Between a hand knob and a stack of disc springs, this part passes on the knob's force and sets the limit of adjustment. Heights are from the top of the stack.

- Top disc: 25 mm outside, 12.2 mm bore. It bears on this part with its outer edge and rubs as it flexes.
- Stem: 11.95 mm shank, ending in a shoulder 10.35 mm across, with an M8 thread above. At the highest setting the shoulder is 6 mm up and must stop this part there.
- Thrust washer above: 10 x 20 x 1.5 mm. It must stay centred. The knob presses on its inner 14 mm.
- Surrounding knob: 26.6 mm inside at the discs, 26.1 mm at 8 mm up; it turns.
- Spring load: up to 2.55 kN; a forced knob adds 6.5 kN on the shoulder.
- Greased, with some splashing.

Required: 20,000 per year.

Force comes in near the middle and leaves at the disc's outer edge, so the guide is a stiff cup with a flange at its foot. It is turned from free-cutting steel 11SMnPb30, then case hardened against the rubbing disc and phosphated.

The flange is 25.4 mm across, which covers the disc and still clears the knob. The 12.2 mm cup slides over the shank. It is 6 mm deep, so its floor meets the stem's shoulder exactly at the highest setting, and further turning no longer squeezes the springs.

The floor is 1.5 mm thick. Under 2.55 kN its shear round the cup is 2,550 / (π × 12.2 × 1.5) = 44 MPa. A forced knob's 6.5 kN bears on the shoulder over 28.7 mm², or 226 MPa, so the floor must be hard too. Above it, a nest 20.2 mm wide and 0.7 mm deep centres the thrust washer. An 8.4 mm hole clears the thread.

CAD program (CadQuery, mm):

```python
"""Spring guide. Flange down, on the discs; the floor of its cup lands on the stem's shoulder at the highest setting."""

import cadquery as cq

BREAK = 0.3
FINE_BREAK = 0.15
DISC_ID = 12.2
PLATE_D = 25.4
GUIDE_D, GUIDE_FLANGE, GUIDE_HOLE_D, GUIDE_CUP, GUIDE_FLOOR = 23, 2.5, 8.4, 6, 1.5
THRUST_OD = 20
NEST_D, NEST = THRUST_OD + 0.2, 0.7  # centres the thrust washer on the guide
GUIDE_H = GUIDE_CUP + GUIDE_FLOOR + NEST


def turned(outline):
    """Revolves an outline of (radius, height), closed along the axis, about z."""
    points = [(0, outline[0][1]), *outline, (0, outline[-1][1])]
    return cq.Workplane("XZ").polyline(points).close().revolve(360, (0, 0, 0), (0, 1, 0))


def guide_outline():
    rim, side = PLATE_D / 2, GUIDE_D / 2
    return [
        (rim - FINE_BREAK, 0),
        (rim, FINE_BREAK),
        (rim, GUIDE_FLANGE - BREAK),
        (rim - BREAK, GUIDE_FLANGE),
        (side, GUIDE_FLANGE),
        (side, GUIDE_H - BREAK),
        (side - BREAK, GUIDE_H),
    ]


def guide_cup():
    cup, corner = DISC_ID / 2, 2 * BREAK
    return [(cup + BREAK, 0), (cup, BREAK), (cup, GUIDE_CUP - corner), (cup - corner, GUIDE_CUP)]


guide = (
    turned(guide_outline())
    .faces(">Z").workplane().hole(NEST_D, NEST)
    .cut(turned(guide_cup()))
    .faces(">Z").workplane().hole(GUIDE_HOLE_D)
)

result = guide
```
